Above a robot's charging plug a stereo camera needs a rainproof home that bolts to the plug clamp's flat top, 63 mm wide, with two M4 screws, 5 mm behind the clamp's front edge and 16 mm to each side of centre. The camera is 102 mm wide, 24 mm deep and 23 mm high, takes two M3 screws from below 45 mm apart, looks forward through two eyes 84 mm apart and 15 mm above its underside, and throws a pattern through a 66 × 7 mm window 19 mm above it; a 4 mm cable comes from behind, a 2 mm sensor lead from below, and a cable guard hangs on two M3 screws, 12 mm apart, at the rear. Side plates reach 35 mm to either side, with their upper edges 26 mm below the clamp's top. It sees rain and -20 to 45 °C, and 60 are built a year.

Sixty a year don't pay for a die, and a folded box would have seams to seal, so the housing is milled from solid 6061, and the camera goes in from the top. It is 152 mm wide and 44 mm deep. The pocket is 25 mm deep with 5.5 mm corners, which a 10 mm cutter can follow.

Front wall and floor are 3 mm. The rear wall is 4.5 mm, because the guard's M3 threads are in it. The eyes get 12 mm holes for bezels, and the pattern's window lies in a 1.2 mm deep recess, so it is bonded on a ledge.

The top is cut 1 mm lower inside the lid's four screws. Foam fills that step, and the lid lands on metal at both ends, so it can't be crushed. Cable and lead enter by 7 mm holes with rubber sleeves. Two legs drop beside the clamp, 4.5 mm clear of it, end 4 mm above the side plates, and are hollowed from below to 3 mm walls.

The model, in build123d:

```python
"""Camera box. X runs forward, Y is 0 in the middle and Z runs up; the clamp's top is at z = 61 and its front edge at x = 134."""

from collections import namedtuple
from functools import cache
from build123d import *

LEAD_HOLE = 7
GASKET_GAP = 1
CAMERA_X, CAMERA_Y, CAMERA_Z, CAMERA_NOTCH, CAMERA_FACET = (119, 163), 76, (39, 91), (36, 61), (17, 5)
CAMERA_HEEL, CAMERA_POCKET, CAMERA_CORNER, CAMERA_BODY = (10, 20), ((36.5, 112), (28, 130)), 5.5, (24, 102, 23)
LENS_Y = 42
LENS_Z = 79
LENS_SEAT = 12
LENS_SLOT = (66, 7)
SLOT_Z = 83
METRIC = {3: (0.5, 3.4, 6.5, 5.5), 4: (0.7, 4.5, 8, 7), 5: (0.8, 5.5, 9.5, 8.5), 6: (1, 6.6, 11, 10), 8: (1.25, 9, 14.5, 13),
          10: (1.5, 11, 17.5, 16), 12: (1, 12.5, 20, 18), 16: (1.5, 16.5, 26, 24)}  # the last two are fine threads
UP = (0, 0, 1)
DOWN = (0, 0, -1)
FRONT = (1, 0, 0)
REAR = (-1, 0, 0)
HANGING = (Align.CENTER, Align.CENTER, Align.MAX)


def spot(x, y, z, out=UP):
    return Plane((x, y, z), z_dir=out).location


def facing(spots, depth=0):
    """The same spots as the mating piece has them, or as they are on the far side of a wall."""
    return [s * Pos(0, 0, -depth) * Rot(180, 0, 0) for s in spots]


Hole = namedtuple("Hole", "spot d depth kind")
HOLES = []  # the hole table that the programs are written from


def drill(spots, d, depth, kind="drill"):
    HOLES.extend(Hole(s, d, depth, kind) for s in spots)
    with Locations(*spots):
        Cylinder(d / 2, depth, align=HANGING, mode=Mode.SUBTRACT)


def tap(spots, m, depth, blind=True):
    drill(spots, m, depth, "tap")
    if blind:
        drill(spots, m - METRIC[m][0], depth + 2.5 * METRIC[m][0], "pilot")


def clear(spots, m, depth, sink=0):
    drill(spots, METRIC[m][1], depth)
    if sink:
        drill(spots, METRIC[m][2], sink)


def block(x, y, z, mode=Mode.ADD):
    with Locations((min(x), min(y), min(z))):
        Box(*(abs(b - a) for a, b in (x, y, z)), align=Align.MIN, mode=mode)


def sweep_z(sketch, z0, z1, mode=Mode.ADD):
    return extrude(Plane.XY.offset(z0) * sketch, abs(z1 - z0), dir=UP if z1 > z0 else DOWN, mode=mode)


def sweep_x(sketch, x0, x1, mode=Mode.ADD):
    return extrude(Plane.YZ.offset(x0) * sketch, abs(x1 - x0), dir=FRONT if x1 > x0 else REAR, mode=mode)


def pad(width, height, corner=0, at=(0, 0)):
    with BuildSketch() as sketch:
        with Locations(at):
            if corner >= min(width, height) / 2:
                SlotOverall(max(width, height), min(width, height), rotation=90 * (height > width))
            elif corner:
                RectangleRounded(width, height, corner)
            else:
                Rectangle(width, height)
    return sketch.sketch


def shape(points, corner=0):
    with BuildSketch() as sketch:
        with BuildLine():
            Polyline(*points, close=True)
        make_face()
        if corner:
            fillet(sketch.vertices(), corner)
    return sketch.sketch


CAMERA_MID = sum(CAMERA_X) / 2
CAMERA_FEET = [(CAMERA_X[0] + 10, y) for y in (-16, 16)]
CAMERA_LID_SCREWS, CAMERA_SEAL_Y = [(CAMERA_MID + x, y) for x in (-7, 7) for y in (-72, 72)], 68.5  # outside the gasket, the lid lands on the box
CAMERA_LID_T, CAMERA_FLOOR = 2, CAMERA_NOTCH[1] + 3
STRAP_SCREWS = [spot(CAMERA_X[0], y, 70, REAR) for y in (-6, 6)]
TOOL_CABLE_HOLE, SENSOR_LEAD_HOLE = spot(CAMERA_X[0], 24, 74, REAR), spot(CAMERA_MID, -58, CAMERA_FLOOR)
CAMERA_WALL = 3
CAMERA_AT = CAMERA_X[1] - CAMERA_WALL - 2.5 - CAMERA_BODY[0] / 2
EYES = [spot(CAMERA_X[1], y, LENS_Z, FRONT) for y in (-LENS_Y, LENS_Y)]
CAMERA_SCREWS = [spot(CAMERA_AT, y, CAMERA_FLOOR, DOWN) for y in (-22.5, 22.5)]


def camera_plan():
    (rear, front), (facet_x, facet_y), (heel_x, heel_y) = CAMERA_X, CAMERA_FACET, CAMERA_HEEL
    half = [(front, CAMERA_Y - facet_y), (front - facet_x, CAMERA_Y), (rear + heel_x, CAMERA_Y), (rear, CAMERA_Y - heel_y)]
    return shape(half + [(x, -y) for x, y in half[::-1]], 1)


def camera_pocket():
    front, ((long, narrow), (short, wide)) = CAMERA_X[1] - CAMERA_WALL, CAMERA_POCKET
    half = [(front, wide / 2), (front - short, wide / 2), (front - long, narrow / 2)]
    return shape(half + [(x, -y) for x, y in half[::-1]], CAMERA_CORNER)


def leg_pocket(side):
    with BuildSketch() as plan:
        add(camera_plan() & pad(CAMERA_Y, CAMERA_Y, 0, (CAMERA_MID, side * (CAMERA_NOTCH[0] + CAMERA_Y / 2))))
        offset(amount=-CAMERA_WALL - CAMERA_CORNER)
        offset(amount=CAMERA_CORNER)
    return plan.sketch


@cache
def make_camera_box():
    top = CAMERA_Z[1] - CAMERA_LID_T
    with BuildPart() as box:
        sweep_z(camera_plan(), CAMERA_Z[0], top)
        block(CAMERA_X, (-CAMERA_NOTCH[0], CAMERA_NOTCH[0]), (CAMERA_Z[0], CAMERA_NOTCH[1]), Mode.SUBTRACT)
        block(CAMERA_X, (-CAMERA_SEAL_Y, CAMERA_SEAL_Y), (top - GASKET_GAP, top), Mode.SUBTRACT)
        sweep_z(camera_pocket(), top, CAMERA_FLOOR, Mode.SUBTRACT)
        sweep_x(pad(LENS_SLOT[0] - 6, LENS_SLOT[1] - 2.6, 2, (0, SLOT_Z)), CAMERA_X[1], CAMERA_X[1] - 5, Mode.SUBTRACT)
        sweep_x(pad(*LENS_SLOT, 3, (0, SLOT_Z)), CAMERA_X[1], CAMERA_X[1] - 1.2, Mode.SUBTRACT)
        drill(EYES, LENS_SEAT, CAMERA_WALL)
        for side in (-1, 1):
            sweep_z(leg_pocket(side), CAMERA_Z[0], CAMERA_NOTCH[1], Mode.SUBTRACT)
        clear([spot(x, y, CAMERA_FLOOR) for x, y in CAMERA_FEET], 4, 3)
        clear(facing(CAMERA_SCREWS), 3, 3)
        drill([SENSOR_LEAD_HOLE], LEAD_HOLE, 3)
        tap([spot(x, y, top) for x, y in CAMERA_LID_SCREWS], 3, 8)
        tap(STRAP_SCREWS, 3, 4.5, False)
        drill([TOOL_CABLE_HOLE], LEAD_HOLE, 4.5)
    return box.part


result = make_camera_box()
```
